A bought rotary table must sit exactly under the spindle that it turns. This part locates it on a 6 mm base plate, which has a 16 mm hole on the spindle's axis. The table's flat underside has a 22 mm H9 register, 3.5 mm deep, with a bearing directly above it.

The part stays in the plate when the table is removed, and the table is lowered over it by hand. Two separate bolts clamp the table and take its torque, so the part only locates. It works indoors, and 60 are made a year.

Two diameters have to be true to each other, so shank and head are turned in one chucking from S235 bar.

The shank is 16.05 mm, a 0.05 mm press in the plate, and 6 mm long so that it ends flush underneath. It needs no screw, and it stays put when the table is lifted away. The head's shoulder sets how deep it goes.

The 21.95 mm head leaves at least 0.05 mm of play in the register, so the table drops on by hand. It stands 2.5 mm high, 1 mm short of the bearing above, and the table therefore rests on the plate. Both ends have 0.5 mm chamfers to lead them in. The finish is chemical blackening, because paint would use up the fit.

The model, in CadQuery:

```python
"""Table pilot. Its shank is pressed into the lower plate, and its head enters the H9 register under the turn table."""

import cadquery as cq

PLATE = 6
LEAD_IN = 0.5
TURN_FOOT_REGISTER = 22
PILOT_PLAY = 0.05
TABLE_PILOT, TABLE_PILOT_HOLE, TABLE_PILOT_PRESS = 2.5, 16, 0.05  # centres the turn table under the spindle
TABLE_PILOT_D, TABLE_PILOT_SHANK = TURN_FOOT_REGISTER - PILOT_PLAY, TABLE_PILOT_HOLE + TABLE_PILOT_PRESS

pilot = (
    cq.Workplane("XY")
    .circle(TABLE_PILOT_D / 2)
    .extrude(TABLE_PILOT)
    .union(cq.Workplane("XY").circle(TABLE_PILOT_SHANK / 2).extrude(-PLATE))
    .faces("<Z or >Z")
    .edges()
    .chamfer(LEAD_IN)
)

result = pilot
```
